- Holds a 92 mm fan against a stack of cooling fins, one part at each side. It is fitted and removed by hand.
- Datum: the fan's centre; x sideways, y toward the fins, z up.
- Fan: 4.3 mm holes at x = 41.25, z = ±41.25, through lugs whose front face is at y = -11.5. Its side is at x = 46.
- Fins: a channel in their ends with a slot 2.4 mm wide, its closed end centred at x = 41, y = 19.2. The slot opens outward and away from the fan, at 25 degrees to x.
- The fan must stay pressed on the fins when the computer is carried: about 7 N at each hole.
- Stay within x = 54.
- 200,000 a year.

A part that must hook, flex and pull is simplest as one bent spring wire: stainless 301, 1.4 mm, made on a wire former with one bend radius of 2.8 mm throughout.

Each end hooks 5.3 mm into a fan hole. From there the wire runs outside the frame, 1.2 mm clear of it, back to the fins, where two short straights sit in the slots. Between them the wire loops out again as a 21 mm finger grip.

The knees beside the fan are over-bent by 6 degrees, so the fitted wire stays sprung and pulls with an estimated 10 N at each hook, more than the fan needs. The pull also draws the two hooks toward each other, but the inner sides of the fan holes stop them, so the wire hardly tilts in the slots. With a 21.7 mm arm it then gives like about 22 mm of wire under the knee's full moment. 6 degrees move the hook 2.3 mm, which takes 2.3 × 190,000 × (π × 1.4⁴ / 64) / (21.7 × 22) = 173 N·mm at the knee. The holes' side push cuts the pull's leverage there to about 17 mm: 173 / 17 = 10 N.

Getting it past the slot's lip takes it 1.5 mm further, 3.8 mm in all. At the knee that is 173 × 3.8 / 2.3 / (π × 1.4³ / 32) = 1,060 MPa, against the wire's roughly 1,300 MPa. An over-bend of 8 degrees would pull with 14 N, but it would take the hook 4.6 mm at the lip: 1,280 MPa, too close to what the wire bears.

The part in CadQuery (millimetres):

```python
"""Fan wire."""

import cadquery as cq
from math import cos, radians, sin, sqrt, tan

TOWER_Y = 29
FIN_L = 26
NOTCH_X, NOTCH_Y, NOTCH_W, NOTCH_SLANT = 41, 6.3, 2.4, 25
FAN_T = 25
FAN_HOLES = 82.5
FAN_HOLE_D = 4.3
FRONT_FAN_Y = -TOWER_Y - FIN_L / 2 - FAN_T / 2
LUG_FACE = 11.5
WIRE_D, WIRE_BEND_R, WIRE_X, HOOK_L = 1.4, 2.8, 47.9, 6
WIRE_KNEE, WIRE_SPAN, GRIP_SPAN, GRIP_L = 4, 37, 21, 6.5


def polar(r, angle):
    return r * cos(radians(angle)), r * sin(radians(angle))


def wire_line():
    """Corners of the right-hand wire about the fan's centre: hook, arm, seat in the fins, finger grip.

    This is the fitted shape; the knees' over-bend of 6 degrees is left out and must be added for the wire former.
    """
    out = cq.Vector(polar(1, NOTCH_SLANT))
    seat = cq.Vector(NOTCH_X, -TOWER_Y - NOTCH_Y - FRONT_FAN_Y) + cq.Vector(polar((NOTCH_W - WIRE_D) / 2, NOTCH_SLANT - 90))
    lip, grip = seat + out * ((WIRE_X - seat.x) / out.x), seat + out * GRIP_L
    face, hook = -LUG_FACE - WIRE_D / 2, (FAN_HOLES - (FAN_HOLE_D - WIRE_D) / sqrt(2)) / 2
    half = [(hook, face + HOOK_L, hook), (hook, face, hook), (WIRE_X, face, hook), (WIRE_X, -WIRE_KNEE, WIRE_SPAN / 2),
            (lip.x, lip.y, WIRE_SPAN / 2), (seat.x, seat.y, WIRE_SPAN / 2), (seat.x, seat.y, GRIP_SPAN / 2), (grip.x, grip.y, GRIP_SPAN / 2)]
    return half + [(x, y, -z) for x, y, z in half[::-1]]


def bent_path(points, radius):
    """Polyline through the points with every inner corner rounded to the radius."""
    points = [cq.Vector(p) for p in points]
    edges, start = [], points[0]
    for before, corner, after in zip(points, points[1:], points[2:]):
        a, b = (before - corner).normalized(), (after - corner).normalized()
        half_angle = a.getAngle(b) / 2
        setback = radius / tan(half_angle)
        bend_start, bend_end = corner + a * setback, corner + b * setback
        bend_mid = corner + (a + b).normalized() * (radius / sin(half_angle) - radius)
        edges.append(cq.Edge.makeLine(start, bend_start))
        edges.append(cq.Edge.makeThreePointArc(bend_start, bend_mid, bend_end))
        start = bend_end
    edges.append(cq.Edge.makeLine(start, points[-1]))
    return cq.Wire.assembleEdges(edges)


line = wire_line()
diameter = WIRE_D
radius = WIRE_BEND_R

# the hook starts out along -Y
result = (
    cq.Workplane("XZ", origin=line[0])
    .circle(diameter / 2)
    .sweep(bent_path(line, radius), transition="transformed")
)
```
